This is the front end of a closed 1.2 kW servo motor: it bolts the motor to the machine and carries the front bearing. All stations are from the mounting face. The machine takes a 95 h7 pilot, 5 mm high, and four 9 mm holes on a 130 mm circle at 45°, in a seat 125 mm square. A 20 x 40 x 6 shaft seal sits from 2 ahead to 4 behind; a 47 x 14 bearing starts 7 behind. The housing starts 12 behind, with a 98 mm bore and four M5 threads on a 113 mm circle, the first at 57.5°. Four M4 screws on a 66 mm circle, at 0° and every quarter turn, pull a ring against the bearing from behind; their heads must stay behind the pilot's front. Loads are 892 N across the bearing, 315 N along it and 12 N m. Oil must stay out, heat must pass to the machine, and we need 20,000 a year.

Seats for bearing, seal, pilot and housing must share one axis, while everything between them can stay as cast. So it is die-cast in A380 with stock on the faces to be machined, then turned from both sides.

A 3.5 mm web joins the bearing hub to the pilot. Eight ribs, 3 mm thick, back it up against the 892 N. The flange is 12 mm thick but cored from behind to a 3.5 mm face and a 2.3 mm rim, which keeps the walls near one thickness. The corners stay solid round the mounting holes.

The M5 heads sink 5.5 mm, so they clear the machine. The M4 heads stand in bosses in an 85 mm front recess, over sealing washers, 1 mm behind the pilot's front. The bearing seat ends 0.2 mm short of the bearing, so the ring behind clamps the bearing and not the hub. A 6 mm spigot with an O-ring groove centres and seals the housing.

CAD program (build123d, mm):

```python
"""Front shield."""

from math import cos, radians, sin, tan
from build123d import *

THREADS = {3: (0.5, 3.4), 4: (0.7, 4.5), 5: (0.8, 5.5), 6: (1.0, 6.6)}
LEAD_IN = 0.5
STOCK = 0.5  # on the cast faces that are machined
DRAFT, CORE_DRAFT = 1.5, 2.5
FLANGE, FLANGE_T, FLANGE_R, FLANGE_DRAFT = 111.2, 12, 10, 1
PILOT_D, PILOT_H = 95, 5
MOUNT_CIRCLE, MOUNT_D = 130, 9
TIE_CIRCLE = 113
TIE_ANGLE = 57.5
TIE_M = 5
TIE_SINK_D, TIE_SINK = 9.5, 5.5
RECESS_D, HUB_D, HUB_FACE, RECESS_FLOOR = 85, 50, -3.5, -0.5
FACE_RIB, FACE_BOSS_D, FACE_LEDGE, FACE_DRAFT, CREST_R = 4, 11, 1.5, 8, 0.6
RETAINER_CIRCLE = 66
RETAINER_M = 4
RETAINER_SINK_D = 7.6
WEB, SHIELD_RIB, SHIELD_BOSS_D = 3.5, 3, 8.5
FLANGE_RIM, FLANGE_LAND_D, MOUNT_BOSS_D = 2.3, 101, 14.5  # the flange is cored out from behind
SEAL_D, SEAL_W, SEAL_AT = 40, 6, -2  # radial shaft seal 20 x 40 x 6 with a second lip, DIN 3760 AS
SEAL_SHOULDER_D = 35
BEARING_RELIEF_D = 41
BONDED_SEAL = (4.1, 7.2, 1)  # under each retainer screw's head: bore, outside, thickness
FRONT_BEARING, FRONT_BEARING_AT = (20, 47, 14, 28.6), 7  # 6204: bore, outside, width, inner ring
SEAT_PLAY = 0.016  # outer rings slide into their seats, drawn inside H7
BEARING_PROUD = 0.2  # the retainer bears on the outer ring alone
HUB_WALL = 3.5
SPIGOT_H, SPIGOT_WALL, SPIGOT_PLAY = 6, 4, 0.03
GROOVE_W = 2
GROOVE_DEPTH = 1.2
GROOVE_AT = 1.5
FRONT_BORE = 98
UP = (Align.CENTER, Align.CENTER, Align.MIN)
DOWN = (Align.CENTER, Align.CENTER, Align.MAX)


def polar(radius, angle):
    return radius * cos(radians(angle)), radius * sin(radians(angle))


def ring_of(circle, count, first=0):
    return [polar(circle / 2, first + 360 * k / count) for k in range(count)]


def lean(height, angle):
    return abs(height) * tan(radians(angle))


MOUNT_HOLES = ring_of(MOUNT_CIRCLE, 4, 45)
TIE_HOLES = ring_of(TIE_CIRCLE, 4, TIE_ANGLE)
RETAINER_HOLES = ring_of(RETAINER_CIRCLE, 4)


def half_section(points):
    """A section of (radius, z) points, to be revolved about z."""
    with BuildSketch(Plane.XZ) as section:
        with BuildLine():
            Polyline(*points, close=True)
        make_face()
    return section.sketch


def drafted_pin(d, start, end, draft):
    """A boss or core pin along z, d across at its root."""
    with BuildPart() as pin:
        revolve(half_section([(0, start), (d / 2, start), (d / 2 - lean(end - start, draft), end), (0, end)]), Axis.Z)
    return pin.part


def drafted_rib(inner, outer, thickness, start, inner_end, outer_end):
    """A radial rib along x that stands on z = start and thins toward its sloping crest."""
    height = max(inner_end - start, outer_end - start, key=abs)
    with BuildPart() as rib:
        with BuildSketch(Plane.XZ):
            with BuildLine():
                Polyline((inner, start), (outer, start), (outer, outer_end), (inner, inner_end), close=True)
            make_face()
        extrude(amount=thickness, both=True)
        with BuildSketch(Plane.YZ):
            crest = thickness / 2 - lean(height, DRAFT)
            with BuildLine():
                Polyline((-thickness / 2, start), (thickness / 2, start), (crest, start + height), (-crest, start + height), close=True)
            make_face()
        extrude(amount=outer, mode=Mode.INTERSECT)
    return rib.part


def spigot_profile(bore, seat, way):
    """A shield's spigot from its seat face to its end, with O-ring groove and lead-in."""
    r = (bore - SPIGOT_PLAY) / 2
    floor = bore / 2 - GROOVE_DEPTH
    steps = [(r, 0), (r, GROOVE_AT), (floor, GROOVE_AT), (floor, GROOVE_AT + GROOVE_W), (r, GROOVE_AT + GROOVE_W),
             (r, SPIGOT_H - LEAD_IN), (r - LEAD_IN, SPIGOT_H)]
    return [(radius, seat + way * z) for radius, z in steps]


FRONT_SEAT_R = (FRONT_BEARING[1] + SEAT_PLAY) / 2
RETAINER_AT = FRONT_BEARING_AT + FRONT_BEARING[2]
FRONT_HUB_END = RETAINER_AT - BEARING_PROUD
SEAL_FLOOR = SEAL_AT + SEAL_W
PILOT_PROFILE = [(PILOT_D / 2 - LEAD_IN, -PILOT_H), (PILOT_D / 2, -PILOT_H + LEAD_IN), (PILOT_D / 2, 0)]
SEAL_BORE_PROFILE = [(SEAL_D / 2 + LEAD_IN, HUB_FACE), (SEAL_D / 2, HUB_FACE + LEAD_IN), (SEAL_D / 2, SEAL_FLOOR), (SEAL_SHOULDER_D / 2, SEAL_FLOOR)]
FRONT_SEAT_PROFILE = [(FRONT_SEAT_R + LEAD_IN, FRONT_HUB_END), (FRONT_SEAT_R, FRONT_HUB_END - LEAD_IN), (FRONT_SEAT_R, FRONT_BEARING_AT),
                      (BEARING_RELIEF_D / 2, FRONT_BEARING_AT), (BEARING_RELIEF_D / 2, FRONT_BEARING_AT - 1), (SEAL_SHOULDER_D / 2, FRONT_BEARING_AT - 1)]
FRONT_PARTING = FLANGE_T + STOCK
FRONT_WEB_BACK = RECESS_FLOOR + WEB
FRONT_SHUT_OFF = SEAL_FLOOR + 1


def face_pockets():
    """The eight pockets between the hub, ribs and screw bosses of the flange's recess."""
    with BuildPart() as pockets:
        with BuildSketch(Plane.XY.offset(HUB_FACE)) as outline:
            Circle(RECESS_D / 2 - FACE_LEDGE)
            Circle(HUB_D / 2, mode=Mode.SUBTRACT)
            with PolarLocations(RETAINER_CIRCLE / 2, 8):
                Rectangle(HUB_D / 2, FACE_RIB, mode=Mode.SUBTRACT)
            with Locations(*RETAINER_HOLES):
                Circle(FACE_BOSS_D / 2, mode=Mode.SUBTRACT)
            fillet(outline.vertices(), 1.2)
        extrude(amount=RECESS_FLOOR - HUB_FACE, taper=FACE_DRAFT)
        fillet(pockets.edges().group_by(Axis.Z)[-1], 0.6)
    return pockets.part


def flange_pockets():
    """A pocket along each side of the flange's back, from a tie screw's boss to a mounting bolt's."""
    start, end = MOUNT_BOSS_D / 2 - TIE_HOLES[0][0], MOUNT_HOLES[0][1] - MOUNT_BOSS_D / 2
    with BuildSketch() as pocket:
        with Locations((0, start)):
            Rectangle(FLANGE / 2 - FLANGE_RIM, end - start, align=(Align.MIN, Align.MIN))
        Rectangle((MOUNT_CIRCLE - MOUNT_BOSS_D) / 2, TIE_SINK_D + 1.5, rotation=45, align=(Align.MIN, Align.CENTER))
        Circle(FLANGE_LAND_D / 2, mode=Mode.SUBTRACT)
        fillet([v for v in pocket.vertices() if abs(v.Y) > 0.01], 1.5)
    with BuildPart() as pockets:
        with BuildSketch(Plane.XY.offset(FRONT_PARTING)):
            with PolarLocations(0, 4):
                add(pocket.sketch)
        extrude(amount=WEB - FRONT_PARTING, taper=CORE_DRAFT)
        fillet(pockets.edges().group_by(Axis.Z)[0], 0.6)
    return pockets.part


def front_shield_casting():
    pilot, spigot, hub = PILOT_D / 2 + STOCK, FRONT_BORE / 2 + STOCK, FRONT_SEAT_R + HUB_WALL
    front, spigot_end, hub_end = -PILOT_H - STOCK, FLANGE_T + SPIGOT_H + STOCK, FRONT_HUB_END + STOCK
    rim = FRONT_BORE / 2 - SPIGOT_WALL
    with BuildPart() as casting:
        with BuildSketch(Plane.XY.offset(FRONT_PARTING)):
            RectangleRounded(FLANGE, FLANGE, FLANGE_R)
        extrude(amount=-FLANGE_T - 2 * STOCK, taper=FLANGE_DRAFT)
        chamfer(casting.edges().group_by(Axis.Z)[0], 2 * STOCK)
        revolve(half_section([(0, front), (pilot, front), (pilot + lean(PILOT_H, DRAFT), 0), (spigot + lean(SPIGOT_H, DRAFT), FRONT_PARTING - 1),
                              (spigot, spigot_end), (0, spigot_end)]), Axis.Z)
        # Recess in front
        revolve(half_section([(0, front), (RECESS_D / 2 + 0.1, front), (RECESS_D / 2 - 0.2, HUB_FACE), (0, HUB_FACE)]), Axis.Z, mode=Mode.SUBTRACT)
        add(face_pockets(), mode=Mode.SUBTRACT)
        ribs = max(casting.faces().filter_by_position(Axis.Z, HUB_FACE - 0.01, HUB_FACE + 0.01), key=lambda face: face.area)
        fillet([edge for pocket in ribs.inner_wires() for edge in pocket.edges()], CREST_R)
        add(flange_pockets(), mode=Mode.SUBTRACT)
        # Hollow back with bearing hub, screw bosses and ribs
        add(drafted_pin(2 * rim, spigot_end, FRONT_WEB_BACK, CORE_DRAFT), mode=Mode.SUBTRACT)
        add(drafted_pin(2 * (hub + lean(hub_end - FRONT_WEB_BACK, DRAFT)), FRONT_WEB_BACK, hub_end, DRAFT))
        fillet(casting.edges().filter_by(GeomType.CIRCLE).filter_by_position(Axis.Z, FRONT_WEB_BACK - 0.01, FRONT_WEB_BACK + 0.01), 1)
        with Locations(*RETAINER_HOLES):
            add(drafted_pin(SHIELD_BOSS_D, FRONT_WEB_BACK, FRONT_HUB_END - 1, DRAFT))
        with PolarLocations(0, 8):
            add(drafted_rib(hub - 1, rim + 1, SHIELD_RIB, FRONT_WEB_BACK, FRONT_HUB_END - 3, FLANGE_T + 1))
        # Cored holes
        seal, seat, neck = SEAL_D / 2 - STOCK / 2, FRONT_SEAT_R - STOCK / 2, SEAL_SHOULDER_D / 2 - STOCK
        revolve(half_section([(0, HUB_FACE), (seal, HUB_FACE), (seal - lean(SEAL_FLOOR - HUB_FACE, CORE_DRAFT), SEAL_FLOOR - STOCK),
                              (neck + 0.1, SEAL_FLOOR - STOCK), (neck, FRONT_SHUT_OFF), (neck + 0.2, FRONT_BEARING_AT + STOCK),
                              (seat - lean(FRONT_BEARING[2], CORE_DRAFT), FRONT_BEARING_AT + STOCK), (seat, hub_end), (0, hub_end)]), Axis.Z, mode=Mode.SUBTRACT)
        with Locations(*MOUNT_HOLES):
            add(drafted_pin(MOUNT_D - STOCK, -STOCK, FRONT_PARTING, CORE_DRAFT), mode=Mode.SUBTRACT)
        with Locations(*TIE_HOLES):
            add(drafted_pin(TIE_SINK_D - STOCK, -STOCK, TIE_SINK - STOCK, 2 * CORE_DRAFT), mode=Mode.SUBTRACT)
            add(drafted_pin(THREADS[TIE_M][1] - STOCK / 2, TIE_SINK - STOCK, FRONT_PARTING, CORE_DRAFT), mode=Mode.SUBTRACT)
        with Locations(*RETAINER_HOLES):
            add(drafted_pin(RETAINER_SINK_D - STOCK, HUB_FACE, -STOCK, 3 * CORE_DRAFT), mode=Mode.SUBTRACT)
            add(drafted_pin(THREADS[RETAINER_M][1] - STOCK / 2, FRONT_HUB_END - 1, FRONT_BEARING_AT, CORE_DRAFT), mode=Mode.SUBTRACT)
    return casting.part


far, spigot = FLANGE, spigot_profile(FRONT_BORE, FLANGE_T, 1)
with BuildPart() as shield:
    add(front_shield_casting())
    revolve(half_section([(0, -PILOT_H), *PILOT_PROFILE, (far, 0), (far, -far), (0, -far)]), Axis.Z, mode=Mode.SUBTRACT)
    spigot_in = FRONT_BORE / 2 - SPIGOT_WALL - 1
    revolve(half_section([(far, FLANGE_T), *spigot, (spigot_in, spigot[-1][1]), (spigot_in, far), (far, far)]), Axis.Z, mode=Mode.SUBTRACT)
    revolve(half_section([(0, HUB_FACE), *SEAL_BORE_PROFILE, *reversed(FRONT_SEAT_PROFILE), (spigot_in, FRONT_HUB_END), (spigot_in, far), (0, far)]),
            Axis.Z, mode=Mode.SUBTRACT)
    with Locations(*MOUNT_HOLES):
        Hole(MOUNT_D / 2)
    with Locations(*TIE_HOLES):
        Hole(THREADS[TIE_M][1] / 2)
        Cylinder(TIE_SINK_D / 2, TIE_SINK, align=UP, mode=Mode.SUBTRACT)
    with Locations(*[(x, y, BONDED_SEAL[2]) for x, y in RETAINER_HOLES]):
        Hole(THREADS[RETAINER_M][1] / 2)
        Cylinder(RETAINER_SINK_D / 2, PILOT_H + BONDED_SEAL[2], align=DOWN, mode=Mode.SUBTRACT)

result = shield.part
```
